A plant monitor has its circuit boards in a low box and its plant on a deck above them. Two of these plates complete the frame under the deck. Datum: middle of the foot line on the floor, y along the plate, z up.

Requirements:
- Deck underside at z = 113 mm; base walls' inner faces at y = ±73, fixed to the plate's ends.
- It is lowered onto two standing cross plates, 2 mm thick, at y = ±65. Their slots are open at the top and end at z = 56.5.
- On one side of the box twelve 1.4 mm display wires pass over it, between y = −29 and 11, no lower than z = 106.
- On the other side a USB socket passes through it at y = −20, below z = 20. Jumpers need free space to z = 80.
- A leaning hand can put 50 N on one end, at y = ±69.
- Two a year, both alike.

Because the plate goes on last, from above, its slots open downward: 56.5 mm deep, 2.2 mm wide for 2 mm plates, and flared at the mouth. With the cross plates' own slots this makes up the full 113 mm, so all feet reach the floor and all top edges lie level under the deck.

It is laser-cut 2 mm card, 146 mm long, touching both walls for glue. An opening 110 mm wide and 88 mm high clears jumpers and USB socket, and leaves legs of 18 mm. The end load stands over a leg. Under it the slot's flared mouth leaves a strip 6.1 mm wide: 50 / 6.1 = 8 N per mm, which needs a crush test.

The way in the top edge is 66 mm wide and 10 mm deep. It is centred, although the wires are not, so either plate fits either side.

CAD program (CadQuery, mm):

```python
"""Deck rail, drawn lying flat from the middle of its foot line: x here is y in the requirements, y here is their z, and z is the thickness."""

import cadquery as cq

WALL = 2
SLOT_PLAY, LEAD_IN = 0.2, 0.8  # of the halving slots
BASE_Y = 150
BASE_WALL_H = 110
SEAM = 3  # between rim and deck: the wires' way out
FRAME_Y = BASE_Y - 2 * WALL
FRAME_H = BASE_WALL_H + SEAM
FRAME_INSET, LEG_W, BEAM_H, ARCH_R = 8, 18, 25, 12
BEARER_Y = FRAME_Y / 2 - FRAME_INSET
RAIL_WIRE_WAY = 66
WIRE_WAY_H = 10
FROM_EDGE = (True, False, False)


def halving_slot(thickness, depth):
    """From its flared mouth at the origin toward +y."""
    half = (thickness + SLOT_PLAY) / 2
    return (
        cq.Workplane("XY")
        .polyline([
            (-half - LEAD_IN, 0), (half + LEAD_IN, 0), (half, LEAD_IN),
            (half, depth), (-half, depth), (-half, LEAD_IN),
        ])
        .close()
        .extrude(WALL)
    )


def arch(length, wire_way):
    """A beam on two legs, which stands over the boards."""
    opening = (
        cq.Workplane("XY")
        .box(length - 2 * LEG_W, 2 * (FRAME_H - BEAM_H), WALL, centered=(True, True, False))
        .edges("|Z").fillet(ARCH_R)
    )
    notch = (
        cq.Workplane("XY", origin=(0, FRAME_H, 0))
        .box(wire_way, 2 * WIRE_WAY_H, WALL, centered=(True, True, False))
        .edges("|Z").fillet(WALL)
    )
    return (
        cq.Workplane("XY")
        .box(length, FRAME_H, WALL, centered=FROM_EDGE)
        .cut(opening)
        .cut(notch)
    )


slot = halving_slot(WALL, FRAME_H / 2)
rail = (
    arch(FRAME_Y, RAIL_WIRE_WAY)
    .cut(slot.translate((-BEARER_Y, 0, 0)))
    .cut(slot.translate((BEARER_Y, 0, 0)))
)

result = rail
```
